- Carries a 60 mm robot wheel on a gearmotor's shaft and turns with it.
- Datum: the gearbox's front face, distances outward along the shaft.
- Shaft: 6 mm, ending at 21 mm. Its last 12 mm has a flat, 5.5 mm across. The fixed boss ends at 6 mm and the shaft's circlip at 6.7 mm.
- Wheel: two plates with 12 mm bores and a spacer between them, stacked from 21.5 to 41.5 mm. The outer plate has three M2.5 threads on a 21.5 mm circle. The screws come from the motor's side, with heads 4.5 mm across.
- Load: up to 37 N across the shaft at 38.5 mm, and 0.5 N·m when stalled.
- The wheel must come off with a hand key.
- Dry indoor floors. 900 needed a year.

Shaft bore, wheel seat and centring diameter must run true to each other, so the hub is turned from 6061-T6 bar. Spigot, flange and reamed bore are made in one chucking. It is then anodised black.

The 6 mm bore is 14.5 mm deep and takes 14 mm of shaft. Two M4 set screws, 90° apart and 5 mm from the end, lock it. One bears on the flat. The boss is 16 mm across, so its 5 mm wall takes a 5 mm set screw.

That boss also leaves 0.5 mm beside the wheel screws' heads, which start 8.5 mm from the axis. The heads end at 13 mm, so a 28 mm flange carries them fully. It is 5.5 mm thick.

The spigot is 11.9 mm across and 18 mm long. It passes the first plate and the spacer and enters the second plate, so both rows are centred. A 9 mm bore lightens it.

The part in build123d (millimetres):

```python
"""Wheel hub. Its motor end is z = 0, 7 mm out from the gearbox's front face, and z runs outward."""

import math
from build123d import *

M2_5, M3, M4 = 2.5, 3, 4
CLEAR = {M2_5: 2.9, M3: 3.4}
BOLT_CIRCLE = 21.5
BOLT_HOLES = 6
HUB_D, HUB_L, FLANGE_D, FLANGE_T = 16, 9, 28, 5.5
SPIGOT_D, SPIGOT_L, SPIGOT_BORE = 11.9, 18, 9
SET_SCREW_AT = 5
SET_SCREW_ANGLES = (90, 0)
EDGE = 0.4  # lead-in on turned ends and bores
SHAFT_D = 6
UP = (Align.CENTER, Align.CENTER, Align.MIN)
CUT = Mode.SUBTRACT


def polar(radius, angle):
    return radius * math.cos(math.radians(angle)), radius * math.sin(math.radians(angle))


def drum(d, z0, z1, at=((0, 0),), mode=Mode.ADD):
    """Upright cylinders between two heights, in the part being built."""
    with Locations(*[(x, y, z0) for x, y in at]):
        Cylinder(d / 2, z1 - z0, align=UP, mode=mode)


def rims(part, level):
    return part.edges().filter_by(GeomType.CIRCLE).filter_by(lambda e: abs(e.bounding_box().min.Z - level) + e.bounding_box().size.Z < 1e-4)


BOLT_SPOTS = [polar(BOLT_CIRCLE / 2, 360 / BOLT_HOLES * k) for k in range(BOLT_HOLES)]
WHEEL_BOLTS = BOLT_SPOTS[1::2]

seat = HUB_L + FLANGE_T
with BuildPart() as hub:
    drum(HUB_D, 0, HUB_L)
    drum(FLANGE_D, HUB_L, seat)
    drum(SPIGOT_D, seat, seat + SPIGOT_L)
    chamfer([rims(hub, z).sort_by(SortBy.RADIUS)[-1] for z in (0, HUB_L, seat, seat + SPIGOT_L)], EDGE)
    drum(SHAFT_D, 0, seat, mode=CUT)  # for the gearmotor's 6 mm D shaft
    drum(SPIGOT_BORE, seat, seat + SPIGOT_L, mode=CUT)
    chamfer(rims(hub, 0).sort_by(SortBy.RADIUS)[0], EDGE)
    drum(CLEAR[M2_5], HUB_L, seat, WHEEL_BOLTS, CUT)
    for angle in SET_SCREW_ANGLES:
        with Locations(Plane((0, 0, SET_SCREW_AT), z_dir=(*polar(1, angle), 0))):
            Cylinder(M4 / 2, HUB_D, align=UP, mode=CUT)

result = hub.part
```
